Four keys on a speaker's crown: mode, quieter, play, louder, to be told apart by touch. Datum: desk centre, z up, front to −y, mm.

They come through 7.9 holes at x ±5.5 and ±16.3, y −0.1, where the crown's skin is at z 118.8 and 117.3. The crown is 1.8 thick, and 3.65 deep in front of y −5.8. The head is the loudspeaker's closed air box, so the gaps round the keys must not open into it.

Below is a circuit board, top at z 103.8, with screws from below at (±11, 16.2). Free room on it: x ±22.4, y −9 to 19.5. Under each key, at y 0, is a 6×6 switch; its 3.5 button tops out at z 108.1 and clicks after 0.25 at 2.5 N. A key must work at 3.5 N; a 50 N push may load the switch but must not overstrain this part. 100,000 a year.

One ABS moulding does three jobs: caps, springs and air seal.

Each cap is hollow with 1 mm walls and hangs on an arm 2.4 × 0.7 mm, rooted 14 mm behind its centre. A small plunger inside waits 0.25 mm above the switch, so moulding errors do not hold it down. The stroke is 0.5 mm. Bending the arm that far takes about 0.09 N, which makes 2.6 N with the switch for a press at the cap's middle. Stress at the root is about 0.09 × 14 / 0.2 = 6 MPa, low for ABS. The skirts stay clear of the switch's body, so the switch itself ends the stroke. A 50 N push at the middle then sets the plunger flat on the button and bends the arm into an S, at 2300 × 0.35 × 6 × 0.5 / 10.3² = 23 MPa, which ABS stands. A 50 N push 2 mm behind the middle strains the arm more, and sets its thickness: the cap rocks back on its plunger until it meets the hole's rear edge, and the 10.3 mm of arm between cap and spine are bent into an S, 0.58 mm down with the cap tilted back by 0.03 rad. That is 2300 × 0.35 × (6 × 0.58 / 10.3² + 4 × 0.03 / 10.3) = 36 MPa, and ABS yields at about 45. An arm 1.0 mm thick would come to 51 MPa. The thinner one still has 0.09 N to lift the cap.

A fence, 1.2 mm thick, surrounds the keys from board to crown. It follows the crown's underside at 0.05 mm, which leaves a slit of about 7 mm².

The caps stand 1.0 to 1.3 mm proud, tilted with the crown. A ring, bar, triangle and cross, 0.25 mm deep, tell them apart. They are sunk along z, with 5° of draft. Were their walls square to the tops, then on the outer caps, tilted by 13°, one side would undercut the mould's draw by 0.25 × sin 13° = 0.06 mm.

The part in CadQuery (millimetres):

```python
"""Key strip. Four hollow caps, each on a thin arm from one spine, inside a fence that shuts their gaps off from the driver's box."""

import math
import cadquery as cq

WALL = 1.8
DRAFT = 0.6
SLOPE = math.tan(math.radians(DRAFT))
PILOT_D = 1.6
RIB = 1.2
HEAD_W, HEAD_D = 93.5, 77.5
HEAD_TOP, HEAD_BELLY = 119, 73
HEAD_FULL, CROWN_FULL = 0.635, 0.665
VISOR_T, GLUE_T, MASK_T, MASK_GAP, FACE_T = 1.2, 0.05, 1.1, 0.1, 1.2
MASK_DEPTH = VISOR_T + GLUE_T
RECESS = MASK_DEPTH + MASK_T + MASK_GAP
FACE_DEPTH = RECESS + FACE_T
KEYS = [(-16.3, 118.3, -13), (-5.5, 120.1, -3), (5.5, 120.1, 3), (16.3, 118.3, 13)]
KEY_D = 7.2
KEY_WALL = 1.0
KEY_MARK = 0.25
KEY_GAP, PLUNGER_D = 0.25, 2.2  # the gap outlasts moulding and switch height, 0.1 each
TACT_H = 4.3
KEY_BOARD_Z = 103.8  # its top
PLUNGER_Z = KEY_BOARD_Z + TACT_H + KEY_GAP
STRIP_Z = PLUNGER_Z + 0.2  # the skirts stay clear: the switch itself ends the stroke
FLEX_W, FLEX_T, FLEX_ROOT, SPINE_W, SPINE_T = 2.4, 0.7, 14, 4.4, 1.4  # a thicker arm yields when a hard push rocks its cap back
KEY_SCREWS = [(-11, FLEX_ROOT + SPINE_W / 2), (11, FLEX_ROOT + SPINE_W / 2)]
FENCE_X, FENCE_FRONT, FENCE_BACK, FENCE_R = 22.2, -8.1, 18.8, (2, 6)  # a wall round the keys, from board to crown
FENCE_GAP, DAM_Y = 0.05, -5.8  # under the crown, and where it steps down to the sunk face
Z = cq.Vector(0, 0, 1)


def quarter(a, b, full):
    return [(0, b), (full * a, b), (a, full * b), (a, 0)]


def bezier(points, t):
    a, b, c, d = points
    return a * (1 - t) ** 3 + b * (3 * t * (1 - t) ** 2) + c * (3 * t**2 * (1 - t)) + d * t**3


def dome(depth):
    """The top of the head over the keys, depth under the skin, in four smooth patches on a block."""
    half_w, half_d, high = HEAD_W / 2 - depth, HEAD_D / 2 - depth, HEAD_TOP - depth - HEAD_BELLY
    section = zip(quarter(high, half_d, HEAD_FULL), (HEAD_FULL, HEAD_FULL, CROWN_FULL, CROWN_FULL))
    net = [[cq.Vector(half_w * u, y * s, HEAD_BELLY + z * s) for u, s in quarter(1, 1, k)] for (z, y), k in section]
    # the patch runs a little past both seams, where the block trims it
    points = [[bezier([bezier(row, i / 40) for row in net], j / 40) for j in range(20, 45)] for i in range(-4, 21)]
    skin = cq.Face.makeSplineApprox(points, tol=1e-4, minDeg=3, maxDeg=8)
    under = cq.Solid.extrudeLinear(skin, Z * -40)
    return (
        cq.Workplane("XY", origin=(0, 0, 95))
        .box(24, 20, 30, centered=False)
        .intersect(cq.Workplane(obj=under))
        .mirror("YZ", union=True)
        .mirror("XZ", union=True)
    )


def boss(tip, way, d, length, slope=SLOPE):
    """A boss or a cored hole: d across at its tip, widening by the draft along way."""
    return cq.Workplane(obj=cq.Solid.makeCone(d / 2, d / 2 + slope * length, length, cq.Vector(*tip), way))


def pilot(mouth, way, depth, d=PILOT_D):
    """A cored hole for a tapping screw."""
    return boss(mouth, way, d, depth, -SLOPE)


def fence_plan(inset=0.0):
    """The outline of the fence round the keys, on the key strip's parting."""
    plan = (
        cq.Sketch()
        .rect(2 * (FENCE_X - inset), FENCE_BACK - FENCE_FRONT - 2 * inset)
        .vertices("<Y")
        .fillet(FENCE_R[0] - inset)
        .reset()
        .vertices(">Y")
        .fillet(FENCE_R[1] - inset)
        .reset()
    )
    return cq.Workplane("XY", origin=(0, (FENCE_FRONT + FENCE_BACK) / 2, STRIP_Z)).placeSketch(plan)


def key_mark(number, plane, inset=0.0):
    """The relief by which a finger tells the keys apart: mode, quieter, play, louder."""
    mark = cq.Workplane(plane)
    if number == 0:
        return [mark.circle(1.7 - inset).val(), mark.circle(0.8 + inset).val()]
    if number == 2:
        return [mark.polygon(3, 2 * (1.9 - 2 * inset)).val()]
    bars = [mark.rect(3.8 - 2 * inset, 1 - 2 * inset).val()]
    if number == 3:
        bars.append(mark.rect(1 - 2 * inset, 3.8 - 2 * inset).val())
    return bars


# what the fence stands under
front = cq.Workplane("XY").box(60, 20, 40, centered=(True, False, False)).translate((0, DAM_Y + FENCE_GAP - 20, 90))
crown = dome(WALL + FENCE_GAP).cut(front).union(dome(FACE_DEPTH + FENCE_GAP))

strip = cq.Workplane("XY")
for reach in (HEAD_TOP - STRIP_Z, KEY_BOARD_Z - STRIP_Z):  # the fence
    wall = fence_plan().extrude(reach, taper=DRAFT).cut(fence_plan(RIB).extrude(reach, taper=-DRAFT))
    strip = strip.union(wall)
strip = strip.intersect(crown)

# arms and spine
arms = (
    cq.Workplane("XY", origin=(0, 0, STRIP_Z))
    .pushPoints([(x, (FLEX_ROOT + 1) / 2) for x, _, _ in KEYS])
    .rect(FLEX_W, FLEX_ROOT + 1)
    .extrude(FLEX_T)
)
spine = (
    cq.Workplane("XY", origin=(0, FLEX_ROOT + SPINE_W / 2, STRIP_Z))
    .rect(2 * KEYS[-1][0] + FLEX_W, SPINE_W)
    .extrude(SPINE_T)
)
strip = strip.union(arms).union(spine)
for x, y in KEY_SCREWS:
    strip = strip.union(boss((x, y, KEY_BOARD_Z), Z, SPINE_W - 0.2, STRIP_Z - KEY_BOARD_Z))
for x, y in KEY_SCREWS:
    strip = strip.cut(pilot((x, y, KEY_BOARD_Z), Z, 8))

for number, (x, top, tilt) in enumerate(KEYS):
    lean = math.radians(tilt)
    x_dir, normal = (math.cos(lean), 0, -math.sin(lean)), (math.sin(lean), 0, math.cos(lean))
    face = cq.Plane((x, 0, top), x_dir, normal)
    floor = cq.Plane((x, 0, top - KEY_MARK), x_dir, normal)
    cap = (
        boss((x, 0, top + 1), Z * -1, KEY_D - 0.08, top + 1 - STRIP_Z)
        .cut(cq.Workplane(face).rect(20, 20).extrude(5))
        .faces(">Z")
        .edges()
        .fillet(0.35)
    )
    # along the mould's draw
    outlines = zip(key_mark(number, face), key_mark(number, floor, KEY_MARK * math.tan(math.radians(5))))
    marks = [cq.Workplane(obj=cq.Solid.makeLoft([upper, lower], True)) for upper, lower in outlines]
    if number == 0:
        marks = [marks[0].cut(marks[1])]
    for mark in marks:
        cap = cap.cut(mark)
    strip = strip.union(cap)
    ceiling = top - 1.7
    strip = strip.cut(boss((x, 0, ceiling), Z * -1, KEY_D - 2 * KEY_WALL, ceiling - STRIP_Z))
    strip = strip.union(boss((x, 0, PLUNGER_Z), Z, PLUNGER_D, ceiling - PLUNGER_Z))

result = strip
```
